Between two metal plates, 4.0 mm apart under a quadcopter's motor, something must back the plates where the frame strips do not. Heights count from the lower plate's upper face, and the motor's axis is the centre. The strips are 1.5 mm thick and 4.0 mm high. Their middles pass at y = ±6.35 mm and converge outward, toward +x, each at 16.5° to the x axis. M2 screws run through at y = ±4.5 mm with about 250 N each, and they must grip the strips before anything else. The 2 mm motor shaft reaches down to a height of 3.8 mm. The plates measure 19.7 x 12.4 mm, and nothing should stand out beyond them. The place gets warm from the motor and lies in the sun. A year's build takes 1,200.

The height decides whether this piece works. At 4.0 mm or more it could hold the plates off the strips, so I make it 3.9 mm, one 0.1 mm print layer lower. The screws clamp the strips first, and the plates then bend onto the spacer.

It is filament-printed in ASA, which bears sunlight and the motor's warmth. The load is compression between flat faces, which suits printed layers.

A solid block would be heavier and would meet the shaft's end, which dips 0.1 mm below the spacer's top. The piece is therefore a cup, open toward the motor, with a floor and walls of 0.9 mm. Its sides run parallel to the strips with a 0.1 mm gap. Notches 2.4 mm wide let the screws pass and open toward the strips, because no wall would fit between screw and strip.

CAD program (CadQuery, mm):

```python
"""Motor spacer."""

from math import cos, degrees, radians, sin, sqrt
import cadquery as cq

STRIP_T = 1.5
ARM = 67.0  # centre to motor
CROSS = 17.25  # the strips cross at (CROSS, CROSS) in their own axes
BOW_R, BOW_ANGLE = 190.0, 16.5  # an arc to each side, then straight
BOW_CENTRE = CROSS - sqrt(BOW_R**2 - CROSS**2)
BOW_END = BOW_R * radians(BOW_ANGLE)
MOTOR_S = BOW_END + (ARM - BOW_R * sin(radians(BOW_ANGLE))) / cos(radians(BOW_ANGLE))
STRIP_H = 4.0  # 3 N of thrust lifts a motor 0.25 mm, at 20 MPa; an arm with its motor rings at about 160 Hz
MOTOR_PCD = 9.0  # standard 4 x M2 on a 9 mm circle
CLAMP_EDGE = [(-6.9, 0), (-4.4, 2.6), (-5.4, 10.9), (5.4, 7.7), (4.6, 2.3), (6.9, 0)]
CLAMP_RADII = [1.7, 3.0, 2.7, 2.7, 2.0, 1.7]
SPACER_GAP, SPACER_NOTCH = 0.1, 2.4
SPACER_SHORT = 0.1  # one layer lower than the strips, so that the screws clamp these first; it then backs the plates
SPACER_H = STRIP_H - SPACER_SHORT
SPACER_WALL = 0.9  # a cup, open toward the motor, which leaves room for the shaft's end


def bow(s):
    """The place on a strip's middle line at s, with x along the strip and y outward."""
    arc = max(-BOW_END, min(BOW_END, s))
    turn = cq.Location((0, BOW_CENTRE, 0), (0, 0, 1), -degrees(arc / BOW_R))
    return turn * cq.Location((s - arc, BOW_R, 0))


def round_corners(sketch, points, radii):
    """Fillets the corners of the sketch that lie at the points."""
    for point, radius in zip(points, radii):
        corner = cq.selectors.NearestToPointSelector((*point, 0))
        sketch = sketch.vertices(corner).fillet(radius).reset()
    return sketch


def clamp_outline():
    """The outline that motor plates and spacer share."""
    corners = CLAMP_EDGE + [(x, -y) for x, y in CLAMP_EDGE[-2:0:-1]]
    outline = cq.Sketch().polygon(corners[::-1] + corners[-1:])
    return round_corners(outline, corners, CLAMP_RADII + CLAMP_RADII[-2:0:-1])


def strip_at_motor(side):
    """Where a strip passes the motor's axis, on that side."""
    y = bow(MOTOR_S).toTuple()[0][1]
    return cq.Location((0, side * y, 0), (0, 0, 1), -side * BOW_ANGLE)


plan = clamp_outline()
for side in (-1, 1):
    beyond = strip_at_motor(side) * cq.Location((0, side * (5 - STRIP_T / 2 - SPACER_GAP), 0))
    plan = (
        plan.push([beyond])
        .rect(30, 10, mode="s")
        .reset()
        .push([(0, side * (MOTOR_PCD / 2 + 1))])
        .slot(2, SPACER_NOTCH, angle=90, mode="s")
        .reset()
    )

spacer = cq.Workplane("XY").placeSketch(plan).extrude(SPACER_H)
spacer = (
    spacer.faces(">Z")
    .wires()
    .toPending()
    .offset2D(-SPACER_WALL)
    .cutBlind(SPACER_WALL - SPACER_H)
)

result = spacer
```
